Close the top of a steel cabinet, 1320 mm wide and 1090 mm deep, round a granite slab that must never touch it. Datum: middle of the cabinet's front edge, x to the right, y to the rear.

The slab covers x ±582, y 3 to 703, and rises through the top. Steel rails 50.8 mm wide run under both sides, centred on x ±633, and one runs across at y 860; they carry whatever is screwed down.

M5 screws pass into the frame at x ±633, y 110, 385, 750 and 1000; at x -633, y 535 and 709; and at x -430 and -145, y 860.

Leads rise through bought grommets: for a 60 mm hole at (105, 800); for 36 mm holes at (-409, 735) and (425, 735); for 18 x 60 mm slots, long side along y, at (±597, 265), (±597, 478) and (-597, 662).

Indoors; 150 a year.

The rails take the loads, so this only has to cover. A flat sheet of DC01, 1.52 mm thick, laser cut, welded to the rails and powder coated with the frame is enough; it needs no bend.

The outline is a U. Its opening is 1168 mm wide and ends at y 705, which leaves 2 mm beside and behind the slab, so a knock on the sheet does not go straight into the granite; one on the frame still reaches it through the pads that carry the slab. The gap stays open, so the sheet does not seal the cabinet: dust and spills can pass there. At the front the U is open.

The tight place is the strip beside the slab. Between the opening at x 584 and the rail at 607.7 there are 23.7 mm, and the 18 mm slots must fit there. They leave a 4 mm web toward the slab and 1.7 mm to the rail.

Screw holes are 6.5 mm for M5, so that a welded frame's errors do not stop a screw from finding its thread.

CAD program (CadQuery, mm):

```python
"""Deck."""

import cadquery as cq

SIDES = (-1, 1)


def grid(us, vs):
    return [(u, v) for u in us for v in vs]


def pair(half, middle=0):
    return (middle - half, middle + half)


T = 1.52  # sheet of skins and covers; every bend has one thickness as its inner radius
K = 2 * T  # what a square bend takes from each leg
CLEAR = {3: 3.4, 4: 4.5, 5: 5.5, 6: 6.6, 8: 9, 12: 13.5}  # ISO 273
X_TRAVEL = 800
LIMIT, OVERRUN = 2, 22  # X and Y, from each end of travel to its limit and its buffer; loaded, they stop from full speed in 19
BUFFER = (12, 12)
END_ROOM = OVERRUN + BUFFER[1]
HALF = 660
DEPTH = 1090  # as far back as the ram
INNER = HALF - T
TUBE = 50.8
LEG_X = INNER - TUBE / 2
CROSS_Y = (650, 860)  # under the electrical plate's foot, and under the X chain's tray
CROSS_X = (-430, -145, 145, 430)
BIG_HOLE = 60
SMALL_HOLE = 36
LEAD_SLOT, SLOT_X = (18, 60), 597  # beside the slab: servo, video, camera and USB plugs pass, and a split grommet goes round their leads
SLAB_HALF = 582
SLAB_Y = (3, 703)
SLAB_GAP = 2
POD_BOLTS, POD_CABLE_Y = (110, 385), 265
POD_HOLES = grid(pair(SLOT_X), [POD_CABLE_Y])
RISER_Y = 478
HOOD_Y = 622
HOOD_FOOT = 87
REAR_GUARD_BOLTS = (750, 1000)

FLANGE_T = 10
LIP = 4
NUT_ROOM = LIP + END_ROOM + FLANGE_T  # from a screw's shoulder to the nut's seat, at the end of travel
X_JOURNAL = 34
X_STUB = 20  # length of the drive end
STUB_AT = 37
BED_END = 562
X_SHOULDER = -BED_END + STUB_AT + X_STUB + X_JOURNAL
X_SEAT = X_SHOULDER + NUT_ROOM + X_TRAVEL / 2  # the nut's flange, from the carriage's middle
X_FLAG = (6, 46)
X_LIMITS = [X_SEAT + edge + s * (X_TRAVEL / 2 + LIMIT) for s, edge in zip(SIDES, X_FLAG)]
SENSOR_HOLES, CHAIN_HOLE = grid((X_LIMITS[0] + 10, X_LIMITS[1]), [735]), (105, 800)
LEAD_SLOTS = [(-SLOT_X, 662), *grid(pair(SLOT_X), [RISER_Y])]

TRAY_SCREWS = grid(CROSS_X[:2], [CROSS_Y[1]])
HOOD_SCREWS = grid([-LEG_X], pair(HOOD_FOOT, HOOD_Y))
REAR_GUARD_SCREWS = grid(pair(LEG_X), REAR_GUARD_BOLTS)

gap, back = SLAB_HALF + SLAB_GAP, SLAB_Y[1] + SLAB_GAP
deck = (
    cq.Workplane("XY")
    .polyline([(-HALF, 0), (-gap, 0), (-gap, back), (gap, back), (gap, 0), (HALF, 0), (HALF, DEPTH), (-HALF, DEPTH)])
    .close()
    .extrude(-T)
)
deck = deck.edges("|Z and <Y").edges("<X or >X").fillet(K)
deck = (
    deck.edges("|Z")
    .edges(cq.selectors.BoxSelector((-gap - 1, back - 1, -T), (gap + 1, back + 1, T)))
    .fillet(1)
)

screws = grid(pair(LEG_X), POD_BOLTS) + HOOD_SCREWS + TRAY_SCREWS + REAR_GUARD_SCREWS
deck = deck.pushPoints(screws).circle((CLEAR[5] + 1) / 2).cutBlind(-T)
deck = deck.pushPoints([CHAIN_HOLE]).circle(BIG_HOLE / 2).cutBlind(-T)
deck = deck.pushPoints(SENSOR_HOLES).circle(SMALL_HOLE / 2).cutBlind(-T)
deck = deck.pushPoints(LEAD_SLOTS + POD_HOLES).slot2D(LEAD_SLOT[1], LEAD_SLOT[0], 90).cutBlind(-T)

result = deck
```
